This part joins a small electric motor to the ball screw it turns, in a linear drive for a leg exoskeleton. All heights start at this part's lower face, which stays 0.15 mm clear of the end face of the drive's 36 mm tube, so that the screws clamp the bearings. The tube's face has four M3 threads on a 30 mm circle and a 24 mm spigot, which ends at 3. Above the spigot, from 3 to 19, sits a pair of thrust bearings, 24 mm outside. A 12 mm sleeve on the screw continues upward from there. The stator's stack is 50 mm across, from 26 to 40, and its windings, 47 across, reach 4 mm further each way. A cap with a 49.8 mm spigot closes the top from 45 to 53, held by two radial screws at 49. A 4 mm motor lead must get out through a notch in that spigot, 8 mm wide and up to 51.6, a quarter turn from the screws. The screw pushes and pulls with up to 2.1 kN. Four are needed a year.

Bearings and stator must share one axis, so I make both seats in a single piece of 7075, turned from each end. The lower bore is 24 mm and takes the tube's spigot and the bearing pair. A 2 mm web at 19 mm closes it, with a 19 mm hole for the sleeve. At 2.1 kN the web's edge sees 2,100 / (π × 24 × 2) = 14 MPa in shear.

Above the web the bore is 48 mm, for the windings. At 26 it steps to 50.05, which gives the stator a shoulder and a bonding gap. The wall round it is 2 mm, as it carries little there. Outside, the piece flares from 38 to 54 mm.

Four M3 screws are sunk into the floor under the windings and reach the tube. When the drive pushes, each takes about 530 N. Near the top are the two cap screw holes and a 6.5 mm hole, which leaves room for a grommet round the lead.

The model, in CadQuery:

```python
"""Motor housing. Z runs up the drive's axis, and the brief's height 0 is at Z = 44."""

import math
import cadquery as cq

LEAD_IN = 0.5
CLEAR = {2.5: 2.9, 3: 3.4, 4: 4.5, 5: 5.5, 6: 6.6, 8: 9}
PHASE_LEAD_HOLE = 6.5


def polar(r, angle):
    return r * math.cos(math.radians(angle)), r * math.sin(math.radians(angle))


def bolt_circle(d, count, start=0):
    return [polar(d / 2, start + k * 360 / count) for k in range(count)]


MOTOR_Z = 44
HUB_Z = 63
SMALL_STACK_Z = 70
MOTOR_END = 97
MOTOR_CAP_SCREW_Z = 93
TUBE_D = 36
MOTOR_D = 54
THRUST_OD = 24
SMALL_MOTOR = dict(od=50, stack=14, ends=4, gap_d=35, bore=26, rim=1.6)  # frameless motor 50 x 14
TUBE_SCREWS = bolt_circle(30, 4, 45)


def turned(profile):
    """Revolves a closed row of (diameter, z) about Z."""
    points = [(d / 2, z) for d, z in profile]
    return cq.Workplane("XZ").polyline(points).close().revolve(360, (0, 0, 0), (0, 1, 0))


C = LEAD_IN
SMALL_SEAT, MOTOR_FLOOR = SMALL_MOTOR["od"] + 0.05, HUB_Z + 2
MOTOR_HOUSING = [(THRUST_OD + 1, MOTOR_Z), (TUBE_D + 2, MOTOR_Z), (MOTOR_D, 60), (MOTOR_D, MOTOR_END), (SMALL_SEAT + 1, MOTOR_END), (SMALL_SEAT, MOTOR_END - C), (SMALL_SEAT, SMALL_STACK_Z), (48, SMALL_STACK_Z),
                 (48, MOTOR_FLOOR), (19, MOTOR_FLOOR), (19, HUB_Z), (THRUST_OD, HUB_Z), (THRUST_OD, MOTOR_Z + C)]

cap_screw_holes = (
    cq.Workplane("YZ", origin=(0, 0, MOTOR_CAP_SCREW_Z))
    .circle(2.6 / 2)
    .extrude(30, both=True)
)
phase_lead_hole = (
    cq.Workplane("XZ", origin=(0, 0, MOTOR_CAP_SCREW_Z - 1))
    .circle(PHASE_LEAD_HOLE / 2)
    .extrude(30)
)

housing = (
    turned(MOTOR_HOUSING)
    .copyWorkplane(cq.Workplane("XY", origin=(0, 0, MOTOR_FLOOR)))
    .pushPoints(TUBE_SCREWS)
    .cskHole(CLEAR[3], 6.72, 90)
    .cut(cap_screw_holes)
    .cut(phase_lead_hole)
)

result = housing
```
